Four arms of a firefighting drone fold up at the root, and this part is the moving half of that hinge. Measured outward from the hinge axis: the body's cheeks stand 30 mm apart and end at 25.4 mm, rounded about the axis above and square below as a stop. Two 8 mm pins, one in each cheek, carry it. Two 8.5 mm leads, side by side over 18.5 mm, and a 4 mm one above them pass between the pins. A lock sleeve with an M50 x 3 thread grips from 29 to 57 mm when shut, backs off by 39 mm and must not shake loose; a washer of 42 x 52 x 2.5 mm stops it. Beyond the washer the arm begins, a tube with a 41 mm bore. Rotors 725 mm out lift with 451 N. It works in rain, and 240 are made a year.

Most of this part is round, so it is turned from 7075-T6 bar, and only the ears are milled. They measure 29.8 mm over their outsides and leave 20 mm between them, enough for the leads. Their ends are rounded to 17 mm about the pins. The shoulder behind them stands at 25.5 mm, 0.1 mm off the cheeks, and meets their square lower corners when the arm is open.

The M50 x 3 thread runs from 33 to 96 mm, so the sleeve stays engaged over its whole travel. Hard anodising keeps it from galling, and a 5 mm pocket in it takes a plastic pellet that brakes the sleeve. A 40.8 mm spigot then holds the washer and 65 mm of bonded tube, pegged by an M4 screw. Its root is the weakest section: 451 N x 0.629 m = 284 N m on 40.8 mm with a 32 mm bore gives 68 MPa.

The part in FreeCAD (millimetres):

```python
"""Arm tongue. Z runs outward along the arm from the hinge axis, which is Y; X points down when the arm is open."""

import FreeCAD as App
import Part
from FreeCAD import Vector

TUBE_D, TUBE_WALL, BOND = 45, 2, 0.1
SPIGOT_D = TUBE_D - 2 * TUBE_WALL - 2 * BOND
SPIGOT_L = 65
PEG_IN = 50
PIVOT_X = 32
CHEEK_R = 25.4
SEAT_X = 19
SLEEVE_L = 70
LOCK_D = 50
LOCK_TRAVEL = 39
STOP_RING = (42, 52, 2.5)  # support washer DIN 988, the far stop of the sleeve
EAR_R, EAR_GAP, EAR_W, EAR_HOLE = 17, 20, 29.8, 8.1  # hard anodising takes 0.03 of the play
TONGUE_FACE, TONGUE_NECK_D, TONGUE_THREAD = CHEEK_R + 0.1, 46, (33, SEAT_X + SLEEVE_L + LOCK_TRAVEL - PIVOT_X)
TONGUE_WEB, TONGUE_BORE = 30, 32
PELLET_D, PELLET_AT, PELLET_DEEP = 5, 45, 4.5  # a pellet in the thread keeps the sleeve from shaking loose
TONGUE_PEG, TONGUE_END = (TONGUE_THREAD[1] + STOP_RING[2] + d for d in (PEG_IN, SPIGOT_L))
TONGUE_OUT = [(TONGUE_NECK_D / 2, TONGUE_FACE), (TONGUE_NECK_D / 2, TONGUE_THREAD[0]), (LOCK_D / 2, TONGUE_THREAD[0] + 2), (LOCK_D / 2, TONGUE_THREAD[1] - 2),
              (TONGUE_NECK_D / 2, TONGUE_THREAD[1]), (SPIGOT_D / 2, TONGUE_THREAD[1]), (SPIGOT_D / 2, TONGUE_END - 1), (SPIGOT_D / 2 - 1, TONGUE_END)]
TONGUE_IN = [(0, TONGUE_FACE), (0, TONGUE_WEB), (TONGUE_BORE / 2, TONGUE_WEB), (TONGUE_BORE / 2, TONGUE_END)]


def turned(outside, inside):
    """A solid of revolution about Z between two outlines that both run upward."""
    points = [Vector(r, 0, z) for r, z in outside + inside[::-1]]
    profile = Part.Face(Part.makePolygon(points + points[:1]))
    return profile.revolve(Vector(0, 0, 0), Vector(0, 0, 1), 360)


# both ears as one block, round about the hinge axis
y = -EAR_W / 2
a, b = Vector(EAR_R, y, 0), Vector(-EAR_R, y, 0)
c, d = Vector(-EAR_R, y, TONGUE_FACE), Vector(EAR_R, y, TONGUE_FACE)
outline = Part.Wire([
    Part.Arc(a, Vector(0, y, -EAR_R), b).toShape(),
    Part.makeLine(b, c),
    Part.makeLine(c, d),
    Part.makeLine(d, a),
])
ears = Part.Face(outline).extrude(Vector(0, EAR_W, 0))

tongue = turned(TONGUE_OUT, TONGUE_IN).fuse(ears).removeSplitter()

# the gap between the ears, open into the bore
tongue = tongue.cut(Part.makeBox(60, EAR_GAP, 60, Vector(-30, -EAR_GAP / 2, TONGUE_WEB + 2 - 60)))

# hinge hole
tongue = tongue.cut(Part.makeCylinder(EAR_HOLE / 2, 2 * LOCK_D, Vector(0, -LOCK_D, 0), Vector(0, 1, 0)))

# peg hole, through the +Y wall only
tongue = tongue.cut(Part.makeCylinder(4 / 2, SPIGOT_D, Vector(0, 0, TONGUE_PEG), Vector(0, 1, 0)))

# pellet hole
tongue = tongue.cut(Part.makeCylinder(PELLET_D / 2, PELLET_DEEP + 1, Vector(LOCK_D / 2 - PELLET_DEEP, 0, PELLET_AT), Vector(1, 0, 0)))

result = tongue.removeSplitter()
Part.show(result)
```
